Inside a robot's hollow cast arm runs a 42 mm cable conduit. At two places it is held through a round hand hole in the arm's flank, and this piece closes the hole and carries the conduit's clamp.

- Hole 58 mm across, in a flat machined pad 88 mm across.
- Four M5 threads in the pad, on a 72 mm circle at 45°, 135°, 225° and 315°.
- The clamp stands inside, on the centre of the hole. Its foot is 20 × 18 mm with an M8 thread, and it must be screwed on from outside.
- Load: about half a metre of conduit with its leads, under 50 N, shaken as the arm moves.
- Workshop dust and splashes.
- 400 a year, two to a robot.

With under 50 N to carry, the cover can be plain sheet: a 3 mm disc of S235, laser-cut and painted. Nothing is bent or tapped, since the threads are in the arm and in the clamp.

The disc is 86 mm across. It overlaps the 58 mm hole by 14 mm all round and stays 1 mm inside the machined pad. Four 5.5 mm holes on the 72 mm circle leave about 4 mm of metal to the edge.

A 9 mm hole in the middle takes the clamp's M8 screw from outside. The clamp is screwed to the cover before both go in, so nobody has to hold it inside the arm while its screw is turned.

CAD program (build123d, mm):

```python
"""Clamp cover."""

import math
from dataclasses import dataclass
from types import SimpleNamespace as Sizes
from build123d import *

PLAY = 0.04
LEAD = 0.8  # chamfer at the mouth of a bore or the end of a spigot
GASKET_T = 0.5
PITCH = {3: 0.5, 4: 0.7, 5: 0.8, 6: 1, 8: 1.25, 10: 1.5, 12: 1.75, 16: 2, 20: 2.5, 24: 3}
CLEARANCE = {3: 3.4, 4: 4.5, 5: 5.5, 6: 6.6, 8: 9, 10: 11, 12: 13.5, 16: 17.5, 20: 22}
COUNTERBORE = {5: 10, 6: 11, 8: 14, 10: 18, 12: 20, 16: 26}
WAYS = {"+X": ((0, 1, 0), (1, 0, 0)), "-X": ((0, -1, 0), (-1, 0, 0)), "+Y": ((-1, 0, 0), (0, 1, 0)),
        "-Y": ((1, 0, 0), (0, -1, 0)), "+Z": ((1, 0, 0), (0, 0, 1)), "-Z": ((1, 0, 0), (0, 0, -1))}


def on(way, x=0, y=0, z=0):
    """The plane through a point that looks the given way."""
    return Plane((x, y, z), x_dir=WAYS[way][0], z_dir=WAYS[way][1])


def polar(radius, angle):
    return radius * math.cos(math.radians(angle)), radius * math.sin(math.radians(angle))


def ring(circle, angles):
    return tuple(polar(circle / 2, angle) for angle in angles)


def evenly(count, start=0):
    return [start + 360 * k / count for k in range(count)]


def in_groups(middles, count, step):
    return [middle + step * (k - (count - 1) / 2) for middle in middles for k in range(count)]


def four(u, v):
    return (u, v), (-u, v), (-u, -v), (u, -v)


def oblong(u0, u1, v0, v1, radius=0):
    return [(u0, v0, radius), (u1, v0, radius), (u1, v1, radius), (u0, v1, radius)]


def corners(points):
    """Each corner (u, v) or (u, v, radius) of a closed outline as the start, middle and end of its rounding."""
    found = []
    for before, here, after in zip(points[-1:] + points[:-1], points, points[1:] + points[:1]):
        tip, radius = Vector(here[:2]), here[2] if len(here) > 2 else 0
        a, b = (Vector(before[:2]) - tip).normalized(), (Vector(after[:2]) - tip).normalized()
        half = math.radians(a.get_angle(b)) / 2
        reach = radius / math.tan(half)
        middle = tip + (a + b).normalized() * radius * (1 / math.sin(half) - 1) if radius else tip
        found.append((tip + a * reach, middle, tip + b * reach))
    return found


def outline(points, at=Plane.XY):
    """A sketch of straight lines and rounded corners."""
    turns, edges = corners(list(points)), []
    for (start, middle, end), following in zip(turns, turns[1:] + turns[:1]):
        if (end - start).length > 1e-6:
            edges.append(Edge.make_three_point_arc(start, middle, end))
        if (following[0] - end).length > 1e-6:
            edges.append(Edge.make_line(end, following[0]))
    return at * Face(Wire(edges))


def circle(d, at=Plane.XY):
    return at * Face(Wire.make_circle(d / 2))


def half_section(points, at=Plane.XY):
    """The (radius, height) outline of a round body that stands on a plane."""
    return at.location * outline(points, Plane.XZ)


def axis_of(plane):
    return Axis(plane.origin, plane.z_dir)


def spun(points, at=Plane.XY):
    return Solid.revolve(half_section(points, at), 360, axis_of(at))


@dataclass(frozen=True)
class Holes:
    """Drilled holes. kind: through, blind, tapped, tapped through, reamed or reamed to the end. sink: a counterbore's diameter and depth. rise: metal over the plane. fine: a fine pitch. spare: pitches drilled past a blind thread."""
    at: Plane
    spots: tuple
    d: float
    depth: float
    kind: str = "through"
    sink: tuple = ()
    rise: float = 0
    fine: float = 0
    spare: float = 3

    @property
    def pitch(self):
        return self.fine or PITCH[self.d]

    @property
    def drill(self):
        if "reamed" in self.kind:
            return round(self.d - (0.2 if self.d <= 13 else 0.5), 1)
        return round(self.d - self.pitch + 0.01, 1) if "tapped" in self.kind else self.d

    @property
    def reach(self):
        """How deep the tap or reamer goes."""
        return self.depth + (2 * self.pitch if self.kind == "tapped through" else 0)

    @property
    def drilled(self):
        """How deep the drill's full diameter goes."""
        return self.reach + (self.spare * self.pitch if self.kind == "tapped" else 2 if self.kind == "reamed" else 0)

    def solids(self):
        steps = [self.sink] if self.sink else []
        steps += [(self.d, self.reach)] + [(self.drill, self.drilled)] * (self.drilled > self.reach)
        points, level = [(0, self.rise)], self.rise
        for d, depth in steps:
            points, level = points + [(d / 2, level), (d / 2, -depth)], -depth
        cutter = spun(points + [(0, level - 0.18 * self.drill)])
        return [self.at.location * Pos(spot) * cutter for spot in self.spots]


@dataclass(frozen=True)
class Bore:
    """A bore with a lead-in, opened from a rough hole of diameter cored."""
    at: Plane
    d: float
    depth: float
    cored: float = 0
    lead: float = LEAD
    rise: float = 0

    def solids(self):
        r = self.d / 2
        mouth = [(r + self.lead, 0), (r, -self.lead)] if self.lead else [(r, self.rise)]
        return [spun([(0, self.rise), *mouth, (r, -self.depth), (0, -self.depth)], self.at)]


def machine(*features):
    """Cuts the features out of the part that is being built: faces and bores one by one, then all the holes."""
    for feature in features:
        if not isinstance(feature, Holes):
            add(feature.solids(), mode=Mode.SUBTRACT)
    if holes := [solid for feature in features if isinstance(feature, Holes) for solid in feature.solids()]:
        add(holes, mode=Mode.SUBTRACT)


@dataclass(frozen=True)
class Bolts:
    """A pattern of cap screws, class 12.9 at the reducers and 10.9 elsewhere. Each method takes the joint face, as a plane that looks toward the heads."""
    spots: tuple
    size: int
    length: int
    grip: float

    def through(self, joint, thick=0, rise=0):
        """Holes in the clamped piece, counterbored if it is thicker than the grip."""
        sink = (COUNTERBORE[self.size], thick - self.grip) if thick else ()
        return Holes(joint.offset(thick or self.grip), self.spots, CLEARANCE[self.size], (thick or self.grip) + 1, sink=sink, rise=rise)

    def tapped(self, joint, wall=0):
        """Threads in the piece below: blind, or through a wall."""
        return Holes(joint, self.spots, self.size, wall or self.length - self.grip + 1.5 * PITCH[self.size], "tapped through" if wall else "tapped")

    def places(self, joint, frame=Location()):
        return [frame * joint.location * Pos(*spot, self.grip) for spot in self.spots]


TWIST = Sizes(case=((166, 48), (132 - PLAY, 63)), case_from=4, seat=48, pilot=132, output=((116, 20), (124, 40), (116, 50)),
              recess=(60, 5), input=((28, 25), (40, 40), (28, 51), (20 - 0.01, 69)), input_from=15, ratio=31,
              case_bolts=Bolts(ring(150, in_groups((90, 270), 5, 22.5)), 8, 50, 38), output_bolts=Bolts(ring(84, in_groups(evenly(3, 90), 3, 22)), 8, 25, 10),
              case_seal=(134, 2), output_seal=(102, 2))
INPUT_SCREW = 6
PLATE_BOLTS = Bolts((*four(119, 92), (0, 92), (0, -92)), 6, 16, 4.5)
SLEEVE_D = 90
SLEEVE_FLANGE = 128
SLEEVE_BOLTS = Bolts(ring(112, evenly(4, 45)), 6, 16, 7)
BOTTOM_D = 490
BOTTOM_T = 3
BOTTOM_CLAMP_AT = (0, -190)
BOTTOM_BOLTS = Bolts(ring(474, evenly(16, 11.25)), 5, 16, BOTTOM_T + GASKET_T)
PAWL = Sizes(width=30, length=130, eye=48, boss=56, lug=(55, 115, 40, 282), buffer_at=93)
PAWL_SCREW = Sizes(shoulder=20, length=20.2, head=(30, 14), thread=16, stud=22)  # ISO 7379
HARNESS_SPACER = (12, 6.4, 38)
HARNESS_BOLTS = Bolts(((-63, 75), (-63, -75)), 6, 50, HARNESS_SPACER[2] + 4)
CLAMP_SCREW = 8
COVER_D = 86
COVER_T = 3
COVER_BOLTS = Bolts(ring(72, evenly(4, 45)), 5, 12, COVER_T)
STRAP_T = 5
STRAP_CLAMP = (26, -180)
STRAP_BOLTS = Bolts(((38, 0), (-2, 0)), 6, 16, STRAP_T)
CARTRIDGE_D = 72
CARTRIDGE_SHIM = 1  # ground to suit: it sets the bend pinion's mounting distance
CARTRIDGE_BOLTS = Bolts(ring(86, evenly(4, 45)), 5, 12, 3.5 + CARTRIDGE_SHIM)
CROSS_HALF = 56
CROSS_RIGHT = 132
SIDE_HUB_D = 150
DRUM_D = 166
LOBE_R = 40
GEAR_COVER_T = 12  # it carries the twist reducer, so it lies metal to metal on a film of flange sealant
SIDE_BOLTS = Bolts(ring(134, evenly(6)), 5, 16, 4.5)
MITRE_SCREW = (5, 16)
SIDE_COVER_T, PLATE_T, DOG_T, WASHER_T = 4, 4, 20, 3
PLATE_OUTLINE = oblong(-129, 129, -102, 102, 10)
CONNECTORS, CONNECTOR_HOLE = ((-76, 0), (-22, 0)), (35, 112)  # Han 24B bulkhead housings
BUTTONS, BUTTON_HOLE, EARTH_AT = tuple((u, v) for v in (36, 0, -36) for u in (46, 74)), 12.3, (9, -68)
KEY_AT = (60, -64)
KEY_THREAD = (16, 1)
BOARD_AT = (60, 0)
BOARD_SPOTS = four(37, 65)
DOG_OUTLINE = [(-41, 14, 2), (-41, -14, 2), (-24, -14, 4), (-24, -51, 2), (24, -51, 2), (24, -14, 4), (41, -14, 2), (41, 14, 2)]
PAWL_OUTLINE = [(-PAWL.eye / 2, PAWL.eye / 2, PAWL.eye / 2 - 1), (-PAWL.eye / 2, -20, 20), (-PAWL.width / 2, -50, 20), (-PAWL.width / 2, -PAWL.length, PAWL.width / 2 - 0.5)]
PAWL_OUTLINE += [(-u, v, r) for u, v, r in PAWL_OUTLINE[::-1]]
PAWL_HOLE = Bore(Plane.XY.offset(DOG_T), PAWL_SCREW.shoulder + 0.1, DOG_T + 1, PAWL_SCREW.shoulder - 4)
GROMMET_HOLE = 70
GEAR_COVER_OUTLINE = [(-DRUM_D / 2, -DRUM_D / 2, DRUM_D / 2 - 0.5), (34.4, -DRUM_D / 2, DRUM_D / 2), (61.4, -CROSS_HALF, 4), (CROSS_RIGHT, -CROSS_HALF, LOBE_R),
                      (CROSS_RIGHT, CROSS_HALF, LOBE_R), (61.4, CROSS_HALF, 4), (34.4, DRUM_D / 2, DRUM_D / 2), (-DRUM_D / 2, DRUM_D / 2, DRUM_D / 2 - 0.5)]


def bolt_holes(bolts):
    return [(CLEARANCE[bolts.size], spot) for spot in bolts.spots]


BLANKS = {
    "connector plate": (PLATE_T, PLATE_OUTLINE, [*bolt_holes(PLATE_BOLTS), *((BUTTON_HOLE, spot) for spot in BUTTONS), (CLEARANCE[6], EARTH_AT), (KEY_THREAD[0] + 0.3, KEY_AT),
                                                 *((CLEARANCE[4], (BOARD_AT[0] + u, BOARD_AT[1] + v)) for u, v in BOARD_SPOTS),
                                                 *(oblong(u - CONNECTOR_HOLE[0] / 2, u + CONNECTOR_HOLE[0] / 2, v - CONNECTOR_HOLE[1] / 2, v + CONNECTOR_HOLE[1] / 2, 3) for u, v in CONNECTORS)]),
    "plate gasket": (GASKET_T, PLATE_OUTLINE, [*bolt_holes(PLATE_BOLTS), oblong(-108, 108, -81, 81, 12)]),
    "sleeve gasket": (GASKET_T, SLEEVE_FLANGE, [*bolt_holes(SLEEVE_BOLTS), (SLEEVE_D + 0.5, (0, 0))]),
    "access cover": (COVER_T, COVER_D, bolt_holes(COVER_BOLTS)),
    "clamp cover": (COVER_T, COVER_D, [*bolt_holes(COVER_BOLTS), (CLEARANCE[CLAMP_SCREW], (0, 0))]),
    "side cover": (SIDE_COVER_T, SIDE_HUB_D - 2, bolt_holes(SIDE_BOLTS)),
    "side gasket": (GASKET_T, SIDE_HUB_D - 2, [*bolt_holes(SIDE_BOLTS), (122, (0, 0))]),
    "gear cover": (GEAR_COVER_T, GEAR_COVER_OUTLINE, [(TWIST.pilot - 4, (0, 0))]),
    "harness plate": (PLATE_T, [(55, -40, 40), (55, 40, 40), (-76, 100, 12), (-76, -100, 12)], [*bolt_holes(HARNESS_BOLTS), (GROMMET_HOLE, (0, 0))]),
    "harness strap": (STRAP_T, [(48, 14, 5), (-12, 14, 5), (-12, -14, 20), (10, -194, 8), (42, -194, 8), (48, -14, 20)], [*bolt_holes(STRAP_BOLTS), (CLEARANCE[CLAMP_SCREW], STRAP_CLAMP)]),
    "waist dog": (DOG_T, DOG_OUTLINE, []),
    "waist pawl": (DOG_T, PAWL_OUTLINE, [(PAWL_HOLE.cored, (0, 0))]),
    "bottom cover": (BOTTOM_T, BOTTOM_D, [*bolt_holes(BOTTOM_BOLTS), (CLEARANCE[CLAMP_SCREW], BOTTOM_CLAMP_AT)]),
    "bottom gasket": (GASKET_T, BOTTOM_D, [*bolt_holes(BOTTOM_BOLTS), (458, (0, 0))]),
    "cartridge shim": (CARTRIDGE_SHIM, 98, [*bolt_holes(CARTRIDGE_BOLTS), (CARTRIDGE_D + 0.5, (0, 0))]),
    "input washer": (WASHER_T, 28, [(CLEARANCE[INPUT_SCREW], (0, 0))]),
    "mitre washer": (WASHER_T, 22, [(CLEARANCE[MITRE_SCREW[0]], (0, 0))]),
}


def plate_piece(name, *features):
    thickness, edge, openings = BLANKS[name]
    with BuildPart() as plate:
        extrude(outline(edge) if isinstance(edge, list) else circle(edge), thickness, dir=(0, 0, 1))
        for opening in openings:
            extrude(outline(opening) if isinstance(opening, list) else circle(opening[0], on("+Z", *opening[1])), thickness, dir=(0, 0, 1), mode=Mode.SUBTRACT)
        machine(*features)
    return plate.part


result = plate_piece('clamp cover')
```
